Water from an ice maker's pump, 1.5 L/min, has to pass through a fixed side plate and fall into the freezing tray, and the same part holds a probe that notices when no water comes. The plate has a 9.4 mm hole whose seat faces outward, with a 2.3 mm pilot hole 11.5 mm above its centre; measured from that seat, the inside of the tray's end wall is 24.3 mm inward and the cabinet's side 24.9 mm outward, and the hose, 8 mm in bore, comes straight up from below, 8.2 mm outward. The probe is a barbed rubber plug, 5.7 mm in body and 6.8 mm over its ribs, pushed in from the outside; the water is for eating, and 100,000 parts are needed a year.

Hose, plate, tray and probe meet here, so one PP moulding takes all four. It parts through its bores, which two slides form.

A 9 mm tube passes the plate. A flange with an ear sits on the seat, and one screw keeps the tube from turning. The tube is closed at its inner end, and a 5.2 mm hole in its underside drops the water 29.8 mm inward of the seat, 5.5 mm past the tray's wall.

The hose goes over a spigot 8.6 mm across that stands 17.5 mm out below the tube, so it grips by its stretch. The bore begins at 5.9 mm at the outer end, where the probe's ribs squeeze in, and narrows by its draft.

The tightest place in the passage is about 5 mm. There 25,000 mm³/s over 19.6 mm² flows at 1.3 m/s, a modest speed for a small pump.

The model, in FreeCAD:

```python
"""Spout, along x about its bore. The origin is on the bore's axis, halfway along the tray's length: the plate's seat is at x = -120.3, +x points inward and z up."""

from math import radians, tan
import FreeCAD as App
import Part
from FreeCAD import Vector

WALL = 2.5
SMALL_CLEAR = 3.2
BOSS = 7
SPIGOT = 8.6
BORE = 5.4
CHEEK_X = 112.8
CHEEK_OUT = CHEEK_X + WALL
SPOUT_D = 9
SPOUT_SEAT = CHEEK_OUT + 5
SPOUT_EAR = 11.5
RISER_X = -128.5
X = Vector(1, 0, 0)
Z = Vector(0, 0, 1)


def lean(height, angle):
    return abs(height) * tan(radians(angle))


def peg(at, way, d, length, draft):
    """A pin of diameter d at its root, narrowing along its way."""
    if draft:
        return Part.makeCone(d / 2, d / 2 - lean(length, draft), length, Vector(*at), way)
    return Part.makeCylinder(d / 2, length, Vector(*at), way)


def barbed(tip, way, length, draft):
    """A spigot for the hose, from its tip to its root."""
    return peg(tip, way, SPIGOT, length, draft).fuse(peg(tip, way, SPIGOT - 0.4, 3, -8))


def ridge(x0, x1, draft=1.2):
    """All between two faces across x, which have draft on both sides of y = 0."""
    d = lean(20, draft)
    points = [(x0, 0), (x0 + d, -20), (x1 - d, -20), (x1, 0), (x1 - d, 20), (x0 + d, 20)]
    outline = Part.makePolygon([Vector(x, y, -60) for x, y in points + points[:1]])
    return Part.Face(outline).extrude(Vector(0, 0, 120))


SPOUT_END, SPOUT_TIP = RISER_X - 8, -86

# flange, with an ear for its screw
back = -SPOUT_SEAT - 2
ear = (
    Part.makeBox(2, BOSS, SPOUT_EAR, Vector(back, -BOSS / 2, 0))
    .fuse(peg((back, 0, SPOUT_EAR), X, BOSS, 2, 0))
    .cut(peg((back, 0, SPOUT_EAR), X, SMALL_CLEAR, 2, 0))
)
flange = (
    peg((back, 0, 0), X, SPOUT_D + 3, 2, 0)
    .fuse(ear)
    .removeSplitter()
    .common(ridge(back, -SPOUT_SEAT))
)

result = (
    flange
    .fuse(peg((SPOUT_END, 0, 0), X, SPOUT_D, SPOUT_TIP - SPOUT_END, 0))
    .fuse(barbed((RISER_X, 0, -22), Z, 22, 0))
    .cut(peg((SPOUT_END, 0, 0), X, BORE + 0.5, SPOUT_TIP - SPOUT_END - 1.5, 0.5))
    .cut(peg((RISER_X, 0, -22), Z, BORE, 22, 0.5))
    .cut(peg((SPOUT_TIP - 4.5, 0, 0), -Z, 5.2, 9, -0.5))
    .removeSplitter()
)
Part.show(result)
```
